Design the rear half of a tilting camera pod for a toy quadcopter. It closes the pod and turns with it through 90 deg, from level to lens down.

Take the tilt axis as datum, x along it, y up, z toward the lens.

1. The front half ends at z 0. It is 20 mm wide and 15 mm high, with half-round journals 5.5 mm across out to x ±12, and pilot holes for 1.4 mm self-tappers at (7, 4.5) and (-7, -4.5).
2. A square drive stub, 2.8 mm, is gripped between the halves from x 9.2 to 12.
3. The body's wall stands 8.1 mm behind the axis. A 1 mm foam pad on it, from x 4.2 to 9.2, should rub on the pod, squeezed by about a third.
4. A ribbon 6 mm wide enters from behind, 5.6 mm below the axis with the pod level, and stays still as the pod turns. The front half has a slot for it in the underside, 7 mm wide, from z 0 to 6.

The wall is close behind and the pod must turn past it, so the back is part of a drum about the tilt axis, 7.45 mm in radius. That leaves 8.1 - 7.45 = 0.65 mm for the 1 mm pad. The squeeze stays the same as the drum turns under it, until the flat front half reaches the pad near straight down.

It is moulded in ABS, like the half it closes, with 1.05 mm walls and the parting line through the axis. Half trunnions complete the journals. One holds half of the square socket for the drive stub; the other is hollow, which keeps its wall thin.

A slot 7 mm wide runs from 2.2 mm below the axis down through the underside, so the ribbon stays where it is while the pod moves round it.

The screws sit in 3.1 mm wells that run in from the curved back to a 1.05 mm web at the joint. Their heads stay below the surface that rubs on the foam.

The part in CadQuery (millimetres):

```python
"""Camera back."""

import math
import cadquery as cq

DRAFT = math.tan(math.radians(1))
SMALL = 1.4  # self-tapping screws
CLEAR = {SMALL: 1.6}
WELL = {SMALL: 3.1}
CAMERA_W, CAMERA_H, SNOUT, CAMERA_BACK, CAMERA_WALL = 20, 15, 11, 7.45, 1.05
TRUNNION_D = 5.5
TRUNNION_END = 12
TRUNNION_BORE = 3.2
KEY = 2.8
CAMERA_SCREWS = [(7, 4.5), (-7, -4.5)]
RIBBON_W = 6
RIBBON_PLAY = 1
RIBBON_SLOT = -2.2  # in the pod's underside: from this height on its back


def prism(x0, x1, y0, y1, r, wide, narrow, inset=0, at=None):
    """A drafted solid from its wide end to its narrow end; the corners hold at level at, or at the wide end."""
    way, at = math.copysign(DRAFT, narrow - wide), wide if at is None else at
    levels = []
    for z in sorted((wide, narrow)):
        move = inset + (z - at) * way
        level = cq.Sketch().rect(x1 - x0 - 2 * move, y1 - y0 - 2 * move)
        if r:
            level = level.vertices().fillet(r - move).reset()
        levels.append(level.moved(cq.Location(((x0 + x1) / 2, (y0 + y1) / 2, z))))
    return cq.Workplane("XY").placeSketch(*levels).loft(ruled=True)


def camera_skin(inset):
    """The back half's skin, or the room that lies inset in it."""
    skin = prism(-CAMERA_W / 2, CAMERA_W / 2, -CAMERA_H / 2, CAMERA_H / 2, 2.5, 0, inset - SNOUT, inset)
    barrel = cq.Workplane("YZ", origin=(-CAMERA_W, 0, 0)).circle(CAMERA_BACK - inset).extrude(2 * CAMERA_W)
    return skin.intersect(barrel)


def trunnions():
    return (
        cq.Workplane("YZ", origin=(-TRUNNION_END, 0, 0))
        .moveTo(-TRUNNION_D / 2, 0)
        .threePointArc((0, -TRUNNION_D / 2), (TRUNNION_D / 2, 0))
        .close()
        .extrude(2 * TRUNNION_END)
    )


def ribbon_slot():
    """The ribbon lies still in this slot while the pod turns round it; it bends flatwise, in a bow inside the pod."""
    half = (RIBBON_W + RIBBON_PLAY) / 2
    return prism(-half, half, -CAMERA_H / 2 - 1, RIBBON_SLOT, 0, 0.5, -CAMERA_BACK - 1, at=-CAMERA_BACK)


def make_camera_back():
    back = camera_skin(0).union(trunnions()).cut(camera_skin(CAMERA_WALL))

    # A square socket for the drive stub on one side; the other trunnion is hollow.
    inner = CAMERA_W / 2 - CAMERA_WALL - 0.3
    socket = cq.Workplane("YZ", origin=(inner, 0, 0)).rect(KEY, KEY).extrude(TRUNNION_END - inner)
    bore = cq.Workplane("YZ", origin=(-TRUNNION_END, 0, 0)).circle(TRUNNION_BORE / 2).extrude(TRUNNION_END - inner)
    back = back.cut(socket).cut(bore).cut(ribbon_slot())

    for x, y in CAMERA_SCREWS:
        x0, x1 = sorted((x - math.copysign(2.4, x), x * 1.5))
        y0, y1 = sorted((y - math.copysign(2.4, y), y * 1.8))
        boss = prism(x0, x1, y0, y1, 1, -CAMERA_BACK, 0, at=0)
        back = back.union(boss.intersect(camera_skin(0.3)))

    depth = CAMERA_BACK - CAMERA_WALL
    for x, y in CAMERA_SCREWS:
        well = cq.Solid.makeCone(
            WELL[SMALL] / 2 + DRAFT * depth, WELL[SMALL] / 2, depth, cq.Vector(x, y, -CAMERA_BACK), cq.Vector(0, 0, 1)
        )
        clearance = cq.Workplane("XY", origin=(x, y, -CAMERA_WALL)).circle(CLEAR[SMALL] / 2).extrude(CAMERA_WALL)
        back = back.cut(cq.Workplane(obj=well)).cut(clearance)
    return back


result = make_camera_back()
```
